This upright carries a weighing arm above a benchtop instrument. With x from the instrument's centre and z from the bench, its front face bolts to a steel post with M6 nuts at x -27 and 1, z 230 and 340; against its back lies the arm, with three M8 threads on a 41 mm radius about (-55, 794), at 16, 143 and 260 degrees, and an M4 screw of the casing crosses it at (-4, 460). Between z 397 and 409 it passes an opening from x -40 to 14 that reaches 16 mm behind the post's face. Bags hang 7 mm behind that face, up to 15 kg at x 362 and 5 kg more at x 158, and a user may pull the arm forwards at z 850 with 100 N; 150 a year.

The bags' plane decides the thickness. A 15 mm plate has its middle 7.5 mm behind the post's face, almost exactly where the bags hang, so they bend it only in its own strong plane.

The foot is 52 mm wide to pass the opening. There the bags give 147 x 0.375 + 49 x 0.171 = 64 N m, about 12 MPa across the upper bolt holes. The 100 N pull is worse: 51 N m over the thin direction gives about 35 MPa, far below the yield of 6061-T6, and moves the top by some 4 mm. A 10 mm plate would move over three times as far.

Above the opening the plate leans left to the arm's bolts and widens there to surround them.

It is flat, so it is laser-cut, and its holes are drilled in a jig so that arm and post line up.

The model, in build123d:

```python
"""Pole stem, drawn flat: x and y are the instrument's x and z; z = 0 is the back, against the arm, and z = 15 the front, against the post."""

from functools import cache
from math import cos, radians, sin
from typing import NamedTuple
from build123d import *

HUB_X = -55
HUB_Z = 794
HUB_R = 41
HUB_ANGLES = (16, 143, 260)
STEM_T = 15
STEM = [(-39, 210, 4), (13, 210, 4), (13, 420, 30), (-39, 768, 30), (-3, 797, 9), (-8, 817, 9), (-98, 832, 9), (-94, 760, 60), (-39, 425, 60)]
STEM_BOLTS = [(x, z) for z in (230, 340) for x in (-27, 1)]
STEM_SCREW = (-4, 460)
CUT = Mode.SUBTRACT


def outline(points, inset=0):
    """A closed outline through (u, v) or (u, v, corner radius), moved inward by inset."""
    with BuildSketch() as face:
        with BuildLine():
            Polyline([p[:2] for p in points], close=True)
        make_face()
        for p in points:
            if len(p) > 2 and p[2]:
                fillet(face.vertices().sort_by_distance((p[0], p[1], 0))[0], p[2])
        if inset:
            offset(amount=-inset, kind=Kind.INTERSECTION)
    sketch = face.sketch
    return sketch if sketch.faces()[0].normal_at().Z > 0 else Sketch([-sketch.faces()[0]])


def prism(face, start, end, plane=Plane.XY):
    """Extrudes a sketch between two heights over a plane."""
    with BuildPart() as part:
        with BuildSketch(plane.offset(start)):
            add(face)
        extrude(amount=end - start)
    return part.part


def polar(radius, angle, x=0, y=0):
    return (x + radius * cos(radians(angle)), y + radius * sin(radians(angle)))


def turned(outside, inside=()):
    """Revolves about z. Both lists are (radius, z) from the bottom up; a piece without a bore starts and ends on the axis."""
    with BuildPart() as part:
        with BuildSketch(Plane.XZ):
            add(outline([*outside, *reversed(inside)]))
        revolve(axis=Axis.Z)
    return part.part


CLEARANCE = {2: 2.4, 3: 3.4, 4: 4.5, 5: 5.5, 6: 6.6, 8: 9}
SINK = {3: 6.8, 4: 9, 5: 11.2}  # ISO 10642
DOWN = (0, 0, -1)


class Drilled(NamedTuple):
    at: tuple
    along: tuple
    d: float
    depth: float
    tap: int = 0
    tap_depth: float = 0
    sink: float = 0
    ream: bool = False
    pitch: float = 0


def spots(points, z):
    return [(x, y, z) for x, y in points]


def clear(points, size, thick, along=DOWN, sunk=False):
    return [Drilled(p, along, CLEARANCE[size], thick + 1, sink=SINK[size] * sunk if sunk else 0) for p in points]


def drills(holes):
    """The room that drill, tap and countersink take."""
    tools = []
    for h in holes:
        mouth = [(h.sink / 2, 0), (h.d / 2, (h.sink - h.d) / 2)] if h.sink else [(h.tap / 2, 0), (h.tap / 2, h.tap_depth), (h.d / 2, h.tap_depth)] if h.tap else [(h.d / 2, 0)]
        tools.append(Plane(h.at, z_dir=h.along) * drill_room((*mouth, (h.d / 2, h.depth), (0, h.depth + 0.3 * h.d))))
    return tools


@cache
def drill_room(points):
    return turned([(0, 0), *points])


HUB_BOLTS = [polar(HUB_R, a, HUB_X, HUB_Z) for a in HUB_ANGLES]
STEM_HOLES = [*clear(spots(HUB_BOLTS, STEM_T), 8, STEM_T), *clear(spots(STEM_BOLTS, STEM_T), 6, STEM_T), *clear(spots([STEM_SCREW], STEM_T), 4, STEM_T)]

with BuildPart() as part:
    add(prism(outline(STEM), 0, STEM_T))
    add(drills(STEM_HOLES), mode=CUT)

result = part.part
```
